Brightness on a terminal is set by a wheel whose edge shows through the keyboard's top plate. Depths are from the plate's upper face.

- The potentiometer's shaft runs parallel to the plate, its axis 13.5 mm down. It is 6 mm thick, with a flat 1.5 mm deep along its last 8 mm. The bushing begins 9.5 mm from the shaft's end.
- The slot in the 1.9 mm plate is 32 mm long and 7.5 mm wide. Its middle is over the shaft's axis, 4 mm from the shaft's end.
- The edge should stand 4 to 7 mm out, and a dry fingertip must be able to turn it through 300 degrees.
- It must neither slip on the shaft nor creep along it, and must come off for repair.
- Somebody may press on the edge with 50 N.
- 3,000 a year.

A diameter of 38 mm puts the edge 19 - 13.5 = 5.5 mm above the plate. At the plate's underside the wheel is 30 mm long, so the 32 mm slot clears it by about 1 mm at each end. The wheel is 6 mm thick, to run in 7.5 mm. It is fixed with 1 mm of the shaft's end showing, which centres it in the slot; pushed on to the end of the flat, it would foul the slot's side by 0.25 mm.

It is moulded in ABS. Thirty-six ribs, 0.7 mm high, give the finger its grip. One face is cored out to a 2 mm web between rim and hub, which keeps the walls thin and even.

The bore has a flat to match the shaft, and that carries the torque. An M3 set screw, 8 mm long, bears on the flat and stops the wheel from creeping. A solid spoke 6 mm wide gives the screw its thread, and a 3.5 mm hole through the rim lets the key in.

Under 50 N, the web alone at the 9.6 mm hub sees 50 / (9.6 x 2) = 2.6 MPa of compression. It lies at one face, 2 mm off the rim's middle, and this adds 6 x 50 x 2 / (9.6 x 2 x 2) = 15.6 MPa of bending. Together that is about 18 MPa, under half of the 40 MPa or so that ABS bears.

The part in FreeCAD (millimetres):

```python
"""Thumbwheel."""

import math

import FreeCAD as App
import Part
from FreeCAD import Vector

wheel_d = 38
wheel_t = 6
wheel_ribs = 36
shaft_d = 6
shaft_flat = 1.5
set_screw_l = 8


def flat_shaft(grow):
    """A 6 mm potentiometer shaft with a flat."""
    r = shaft_d / 2 + grow
    flat_y = r - shaft_flat
    draft = wheel_t * math.tan(math.radians(0.6))
    profile = Part.makePolygon([
        Vector(-shaft_d, -2 * r, 0),
        Vector(-shaft_d, flat_y, 0),
        Vector(-shaft_d, flat_y + draft, wheel_t),
        Vector(-shaft_d, -2 * r, wheel_t),
        Vector(-shaft_d, -2 * r, 0),
    ])
    below_flat = Part.Face(profile).extrude(Vector(2 * shaft_d, 0, 0))
    return Part.makeCone(r, r + draft, wheel_t).common(below_flat)


def set_screw_hole(thread):
    """From the shaft's flat out through the wheel's rim."""
    flat_y = shaft_d / 2 - shaft_flat
    out = Vector(0, 1, 0)
    screw = Part.makeCylinder(
        thread / 2, set_screw_l + 0.5, Vector(0, flat_y - 0.5, wheel_t / 2), out
    )
    access = Part.makeCylinder(
        3.5 / 2, 2 * wheel_d - set_screw_l, Vector(0, flat_y + set_screw_l, wheel_t / 2), out
    )
    return screw.fuse(access)


def corner_arc(start, end, centre):
    """The shorter arc from start to end around centre."""
    radius = (start - centre).Length
    middle = centre + ((start + end) * 0.5 - centre).normalize() * radius
    return Part.Arc(start, middle, end).toShape()


def recess_outline(z, inset):
    """The ring between hub and rim, open at the set screw's rib, with rounded corners."""
    rim = wheel_d / 2 - 2.6 - inset
    hub = shaft_d / 2 + 1.8 + inset
    rib = wheel_t / 2 + inset
    corner = 1.5 - inset
    x = rib + corner
    rim_y = math.sqrt((rim - corner) ** 2 - x**2)
    hub_y = math.sqrt((hub + corner) ** 2 - x**2)
    k_rim = rim / (rim - corner)
    k_hub = hub / (hub + corner)

    right_hub = Vector(rib, hub_y, z)
    right_rim = Vector(rib, rim_y, z)
    rim_start = Vector(x * k_rim, rim_y * k_rim, z)
    rim_end = Vector(-x * k_rim, rim_y * k_rim, z)
    left_rim = Vector(-rib, rim_y, z)
    left_hub = Vector(-rib, hub_y, z)
    hub_start = Vector(-x * k_hub, hub_y * k_hub, z)
    hub_end = Vector(x * k_hub, hub_y * k_hub, z)
    return Part.Wire([
        Part.makeLine(right_hub, right_rim),
        corner_arc(right_rim, rim_start, Vector(x, rim_y, z)),
        Part.Arc(rim_start, Vector(0, -rim, z), rim_end).toShape(),
        corner_arc(rim_end, left_rim, Vector(-x, rim_y, z)),
        Part.makeLine(left_rim, left_hub),
        corner_arc(left_hub, hub_start, Vector(-x, hub_y, z)),
        Part.Arc(hub_start, Vector(0, -hub, z), hub_end).toShape(),
        corner_arc(hub_end, right_hub, Vector(x, hub_y, z)),
    ])


def ribbed_wheel(ribs, taper):
    """The ribbed disc, narrowing upwards, with a small cone in each groove."""
    draft = wheel_t * math.tan(math.radians(taper))
    up = Vector(0, 0, wheel_t)
    axis = Vector(0, 0, 1)
    faces = [Part.Face(Part.makePolygon(ribs + [ribs[0]]))]
    top = []
    for k in range(1, len(ribs), 2):
        tip_1, groove, tip_2 = ribs[k - 1], ribs[k], ribs[(k + 1) % len(ribs)]
        # Horizontal directions into the wheel, square to the two flanks
        inward_1 = axis.cross(groove - tip_1).normalize()
        inward_2 = axis.cross(tip_2 - groove).normalize()
        top_tip_1 = tip_1 * (1 + draft / inward_1.dot(tip_1)) + up
        top_tip_2 = tip_2 * (1 + draft / inward_2.dot(tip_2)) + up
        top_groove_1 = groove + inward_1 * draft + up
        top_groove_2 = groove + inward_2 * draft + up

        faces.append(Part.Face(Part.makePolygon(
            [tip_1, groove, top_groove_1, top_tip_1, tip_1]
        )))
        angle = math.degrees(inward_1.getAngle(inward_2))
        faces.append(
            Part.makeLine(groove, top_groove_1).revolve(groove, Vector(0, 0, -1), angle)
        )
        faces.append(Part.Face(Part.makePolygon(
            [groove, tip_2, top_tip_2, top_groove_2, groove]
        )))
        top += [
            Part.makeLine(top_tip_1, top_groove_1),
            corner_arc(top_groove_1, top_groove_2, groove + up),
            Part.makeLine(top_groove_2, top_tip_2),
        ]
    faces.append(Part.Face(Part.Wire(top)))
    return Part.makeSolid(Part.Shell(faces))


thread = 3

web = 2
ribs = []
for k in range(2 * wheel_ribs):
    r = wheel_d / 2 - 0.7 * (k % 2)
    a = math.pi * k / wheel_ribs
    ribs.append(Vector(r * math.cos(a), r * math.sin(a), 0))
wheel = ribbed_wheel(ribs, 1)

recess_draft = (wheel_t - web) * math.tan(math.radians(2))
recess = Part.makeLoft(
    [recess_outline(wheel_t, 0), recess_outline(web, recess_draft)], True, True
)
wheel = wheel.cut(recess)
floor_edges = [e for e in wheel.Edges if abs(e.CenterOfMass.z - web) < 0.01]
wheel = wheel.makeFillet(0.8, floor_edges)
wheel = wheel.cut(flat_shaft(0.05))
wheel = wheel.cut(set_screw_hole(thread))

result = wheel
Part.show(result)
```
